A two-finger gripper needs a body that holds its worm drive in grease and carries both fingers; this is the main half, closed by a screwed cover, and 2,500 are made a year. From the middle of its mounting face (x across, y toward the fingertips, z to the back), Ø5 knuckle pins stand at (±30.5, 17.5), Ø4 link pins turn at (±12.7, 24) and Ø3 stop pins stand at (±20, 28.5); the knuckles have Ø18 hubs, and their stacks are 13.84 mm thick about z = 0. The worm lies on x = 0 and turns a toothed sector of 26.1 mm radius on each knuckle; its Ø8 bush, with a Ø10 collar seated at y = 28.5, pushes toward the fingertips with 460 N. M3 screws at x = ±19 and Ø3 dowels at x = ±27, both at z = 11, hold the foot on the gripper's base, which shuts the body there, and links 30.4 mm apart straddle the closed body.

The worm's 460 N push against the roof while the knuckle pins pull back, so both belong in one piece; only the share that the pins hand to the cover has to pass a joint. It is milled from a 6061 block, gear room first.

The room is 14.4 mm deep, which leaves the knuckles 0.56 mm. Behind it stands a wall 7.8 mm thick; with a cover as thick, the body measures 30 mm and the links pass. The Ø5 pins are pressed into the wall.

A boss hangs from the roof to hold the bush. Under the collar the thrust comes to 16 MPa, and the boss widens upward to carry it into roof and wall.

The fingers must leave through the sides, where grease could escape and a fingertip could reach the teeth. The windows are therefore cut round to Ø18.5, and the knuckles' own hubs fill them with 0.25 mm to run. Wedges of metal left above and below each hub take the cover's four M2.5 threads. Most of the room's corners have a 3.5 mm radius, for a stout cutter.

CAD program (FreeCAD, mm):

```python
"""Palm case. Its mounting face lies at y = 31 here, so every y is 31 more than one measured from that face."""

import math
import FreeCAD as App
import Part
from FreeCAD import Vector

SLIP = 0.04
TIGHT = 0.02
RUN = 0.06
GRIP_BASE = 31
MODULE = 1
SECTOR_TEETH = 50
WORM_D = 11
WORM_LENGTH = 16
WORM_NECK = 1.5
PALM_BUSH = (5, 8, 8, 10)
BUSH_FLANGE = 1.5
SECTOR_TURN = 198
SECTOR_PIN_R = 14
HUB_R, HUB_GAP, CASE_ANGLE, CASE_ROOF, COVER_SCREWS, PALM_DOWELS = 9, 0.25, 68, 3, ((29, 35.2), (27.7, 62.3)), 27  # the gear case in the palm
KNUCKLE = Vector((MODULE * SECTOR_TEETH + WORM_D) / 2, 48.5, 0)  # x and y of the knuckle pin
INNER_PIVOT = (12.7, 55)
PALM_HALF, PALM_GAP, PALM_END, PALM_SCREWS = 15, 7.2, 73.5, (19, 11)
PIVOT_D, LINK_PIN_D, LOCK_PIN_D, GRIP_RANGE = 5, 4, 3, (-4.9, 41)
X, Y, Z = Vector(1, 0, 0), Vector(0, 1, 0), Vector(0, 0, 1)


def tan(degrees):
    return math.tan(math.radians(degrees))


def polar(r, degrees):
    return Vector(r * math.cos(math.radians(degrees)), r * math.sin(math.radians(degrees)), 0)


def corners(points, z):
    """A closed outline as (point, arc centre or None). A third number breaks a corner: a chamfer, or a radius if negative."""
    out = []
    for before, (x, y, *size), after in zip(points[-1:] + points[:-1], points, points[1:] + points[:1]):
        p = Vector(x, y, z)
        if not size:
            out.append((p, None))
            continue
        a = (Vector(before[0], before[1], z) - p).normalize()
        b = (Vector(after[0], after[1], z) - p).normalize()
        half = math.acos(a.dot(b)) / 2
        leg = size[0] if size[0] > 0 else -size[0] / math.tan(half)
        centre = None if size[0] > 0 else p + (a + b).normalize() * (leg / math.cos(half))
        out += [(p + a * leg, None), (p + b * leg, centre)]
    return out


def outline(points, z):
    """The face inside such an outline."""
    path, edges = corners(points, z), []
    for (a, _), (b, centre) in zip(path[-1:] + path[:-1], path):
        if centre is not None:
            middle = centre + ((a + b) * 0.5 - centre).normalize() * (a - centre).Length
            edges.append(Part.Arc(a, middle, b).toShape())
        else:
            edges.append(Part.LineSegment(a, b).toShape())
    return Part.Face(Part.Wire(edges))


def drill(places, d, depth, direction):
    """Holes that go into the part from each place."""
    return [Part.makeCylinder(d / 2, depth, place, direction) for place in places]


def palm_outline():
    right = [(33, GRIP_BASE), (39, 53, -6), (25, PALM_END, -5)]
    return right + [(-x, *rest) for x, *rest in right[::-1]]


PALM_BUSH_Z = KNUCKLE.y + WORM_LENGTH / 2 + WORM_NECK + BUSH_FLANGE


def gear_room():
    """The pocket for worm and sectors. The base shuts its foot, and each knuckle's round hub fills the window in its side."""
    def ray(r, angle, *corner):
        p = KNUCKLE + polar(r, angle)
        return (p.x, p.y, *corner)

    roof, corner, outside = PALM_END - CASE_ROOF, -3.5, KNUCKLE.x + 2 * HUB_R
    right = [ray(27, 180 + CASE_ANGLE, corner), ray(HUB_R / 2, 180 + CASE_ANGLE), ray(HUB_R / 2, -CASE_ANGLE), ray(20, -CASE_ANGLE, corner), (outside, GRIP_BASE, corner),
             (outside, PALM_END, corner), (KNUCKLE.x, PALM_END, corner), ray(HUB_R / 2, 90), ray(HUB_R / 2, 180 - CASE_ANGLE),
             (KNUCKLE.x - (roof - KNUCKLE.y) / tan(CASE_ANGLE), roof, corner), (13, roof, corner), (8.5, 65), (5.8, PALM_BUSH_Z)]
    points = right + [(-x, *rest) for x, *rest in right[::-1]]
    room = outline(points, -PALM_GAP).extrude(Z * (2 * PALM_GAP))
    hubs = [Part.makeCylinder(HUB_R + HUB_GAP, 2 * PALM_GAP, place) for place in both_sides(KNUCKLE, -PALM_GAP)]
    return room.multiFuse(hubs).removeSplitter()


def both_sides(point, z):
    return [Vector(side * point[0], point[1], z) for side in (1, -1)]


def cover_screw_places(z):
    return [place for point in COVER_SCREWS for place in both_sides(point, z)]


PALM_THREADS, PALM_DOWEL_HOLES = (both_sides((x, GRIP_BASE), PALM_SCREWS[1]) for x in (PALM_SCREWS[0], PALM_DOWELS))
PALM_BUSH_SEAT = Vector(0, PALM_BUSH_Z, 0)
PALM_THREAD = 11
COVER_THREAD = 8
PALM_DOWEL = 8


def make_palm_case():
    case = outline(palm_outline(), -PALM_GAP).extrude(Z * (PALM_GAP + PALM_HALF))
    case = case.cut(gear_room())
    holes = drill(both_sides(KNUCKLE, PALM_HALF), PIVOT_D - TIGHT, PALM_HALF, -Z)
    holes += drill(both_sides(INNER_PIVOT, PALM_HALF), LINK_PIN_D + RUN / 2, PALM_HALF, -Z)
    holes += drill(both_sides(OPEN_STOP, PALM_HALF), LOCK_PIN_D - TIGHT, PALM_HALF, -Z)
    holes += drill(PALM_THREADS, 3, PALM_THREAD, Y)
    holes += drill([PALM_BUSH_SEAT], PALM_BUSH[1], PALM_BUSH[2], Y)
    holes += drill(PALM_DOWEL_HOLES, LOCK_PIN_D + SLIP / 2, PALM_DOWEL / 2 + 1, Y)
    holes += drill(cover_screw_places(-PALM_GAP), 2.5, COVER_THREAD, Z)
    for hole in holes:
        case = case.cut(hole)
    return case.removeSplitter()


LOCK_POINT = KNUCKLE + polar(SECTOR_PIN_R, SECTOR_TURN)
KNUCKLE_EDGE = 4.5
HEEL = LOCK_POINT + polar(KNUCKLE_EDGE + LOCK_PIN_D / 2, SECTOR_TURN - 90)
OPEN_STOP = App.Rotation(Z, -GRIP_RANGE[1]).multVec(HEEL - KNUCKLE) + KNUCKLE

result = make_palm_case()
Part.show(result)
```
